- Connects a robot's forearm to the turning flange of its reducer, and covers that flange.
- All lengths run along the common axis from the fixed housing's front face.
- Reducer flange: 169.9 across, from 7 to 25, with twelve clearance holes for M6 on a 158 circle, first at 15°. Its screws come from the housing side.
- Forearm: face at 38, with a spigot 79.9 across that reaches back 5, and ten M6 threads on a 94 circle, first at 18°.
- A fixed cable tube, 49 across, runs through the middle.
- The cap turns ±200° beside a hose plug whose nearest side is 113 from the axis.
- It carries 260 N m of bending and 130 N m of twist.
- Welding spatter and dust around it. 48 a year.

Two screw circles have to meet in 13 mm of length, between the reducer's face at 25 and the forearm's at 38. I make that length a solid floor and put the larger circle's threads straight into it. The M6 threads run right through, 13 mm, which suits aluminium.

The ten forearm screws go in first, from inside. Their heads sink 6.5 mm into the floor, so the reducer lies flat over them. Bending loads the worst with 4 × 260/(10 × 0.094) = 1.1 kN.

A skirt runs back over the reducer flange and ends 1 mm from the fixed housing, which leaves spatter only a narrow gap. Its largest diameter is 196 mm, so it turns 15 mm clear of the hose plug. The bore is 54 mm around the 49 mm tube, and an 80 mm recess centres the forearm.

The part is round, so it is turned from hollow 6061 bar. Two flats, 184 mm apart, are milled on afterwards, and it is painted.

The model, in build123d:

```python
"""J4 output cap. Turns with the forearm, which it joins to the J4 unit's flange."""

import math
from collections import namedtuple
from build123d import *

X, Y, Z = Vector(1, 0, 0), Vector(0, 1, 0), Vector(0, 0, 1)
CUT, KEEP = Mode.SUBTRACT, Mode.INTERSECT


def polar(r, angle, centre=(0, 0)):
    return centre[0] + r * math.cos(math.radians(angle)), centre[1] + r * math.sin(math.radians(angle))


def bolt_circle(d, count, start=0.0, centre=(0, 0)):
    return [polar(d / 2, start + 360 * k / count, centre) for k in range(count)]


def corners(us, vs):
    return [(us[0], vs[0]), (us[1], vs[0]), (us[1], vs[1]), (us[0], vs[1])]


def both(*values):
    return sorted(sign * v for v in values for sign in (-1, 1))


Metric = namedtuple("Metric", "pitch head key hole sink")
M = {3: Metric(0.5, 5.5, 2.5, 3.4, 6.5), 4: Metric(0.7, 7, 3, 4.5, 7.5), 5: Metric(0.8, 8.5, 4, 5.5, 9.5), 6: Metric(1, 10, 5, 6.6, 11),
     8: Metric(1.25, 13, 6, 9, 15), 10: Metric(1.5, 16, 8, 11, 18), 12: Metric(1.75, 18, 10, 13.5, 20), 16: Metric(2, 24, 14, 17.5, 26)}
LEAD_IN = 0.5
J4_SEAT = 166
J4_FACE = 187
J4_CAP_END = 225
J4_R = 100
J4_FLAT = 92
Wave = namedtuple("Wave", "outside hub neck flange length recess bore shaft shaft_span hub_m hub_holes flange_m flange_holes sunk ratio")
SW4 = Wave(170, 132, 28, 18, 46, 0, 52, 64, (-15.5, 44), 5, bolt_circle(120, 16, 11.25), 6, bolt_circle(158, 12, 15), 0, 50)
FOREARM_SPIGOT = 80
FOREARM_HOLES = bolt_circle(94, 10, 18)


def on_z(z, spots):
    return [Vector(u, v, z) for u, v in spots]


def facing(origin, way, x=None):
    return Plane(origin=origin, z_dir=way, x_dir=x or (Y if abs(way.X) > 0.9 else X))


def outline(points, radius=0.0):
    with BuildSketch() as sketch:
        Polygon(*(points if sum(a[0] * b[1] - a[1] * b[0] for a, b in zip(points, points[1:] + points[:1])) > 0 else points[::-1]), align=None)
        if radius:
            fillet(sketch.vertices(), radius)
    return sketch.sketch


def prism(points, depth, plane=Plane.XY, radius=0.0, draft=0.0, mode=Mode.ADD):
    return extrude(plane * outline(points, radius), depth, taper=draft, mode=mode)


def slab(xs, ys, zs, radius=0.0, draft=0.0, mode=Mode.ADD):
    return prism(corners(xs, ys), zs[1] - zs[0], Plane.XY.offset(zs[0]), radius, draft, mode)


def turned(profile, plane=Plane.XY, mode=Mode.ADD):
    """Revolves (diameter, z) points about the plane's normal."""
    return revolve(plane * (Plane.XZ * outline([(d / 2, z) for d, z in profile])), Axis(plane.origin, plane.z_dir), mode=mode)


def steps(start, *rounds, inside=False):
    """(diameter, z) points of a stepped round from z = start; rounds are (diameter, end). Every free edge gets a lead-in."""
    points, way = [], -1 if inside else 1
    for k, (d, end) in enumerate(rounds):
        free = [d and not (0 <= j < len(rounds) and way * (d - rounds[j][0]) < 4 * LEAD_IN) for j in (k - 1, k + 1)]
        points += [(d - way * 2 * LEAD_IN, start), (d, start + LEAD_IN)] if free[0] else [(d, start)]
        points += [(d, end - LEAD_IN), (d - way * 2 * LEAD_IN, end)] if free[1] else [(d, end)]
        start = end
    return points


def drill(points, way, d, depth, above=0.0):
    """Holes into a face that looks along way."""
    with Locations(*[Location(facing(p + way * above, way)) for p in points]):
        Cylinder(d / 2, depth + above, align=(Align.CENTER, Align.CENTER, Align.MAX), mode=CUT)


def counterbore(seats, way, m, grip, above):
    drill(seats, way, M[m].hole, grip)
    drill(seats, way, M[m].sink, 0, above)


CAP_FLOOR, CAP_L = J4_SEAT + SW4.length - J4_FACE, J4_CAP_END - J4_FACE
J4_CAP = [(196, 1), (196, 5), (186, 34), (178, CAP_L), *steps(1, (SW4.outside, CAP_FLOOR), (54, CAP_L - 5.5), (FOREARM_SPIGOT, CAP_L), inside=True)[::-1]]

with BuildPart() as cap:
    turned(J4_CAP)
    slab(both(J4_FLAT), both(J4_R), (0, CAP_L), mode=KEEP)
    drill(on_z(CAP_L, SW4.flange_holes), Z, 6, CAP_L - CAP_FLOOR)
    counterbore(on_z(CAP_FLOOR + 6.5, FOREARM_HOLES), -Z, 6, CAP_L, 6.5)

result = cap.part
```
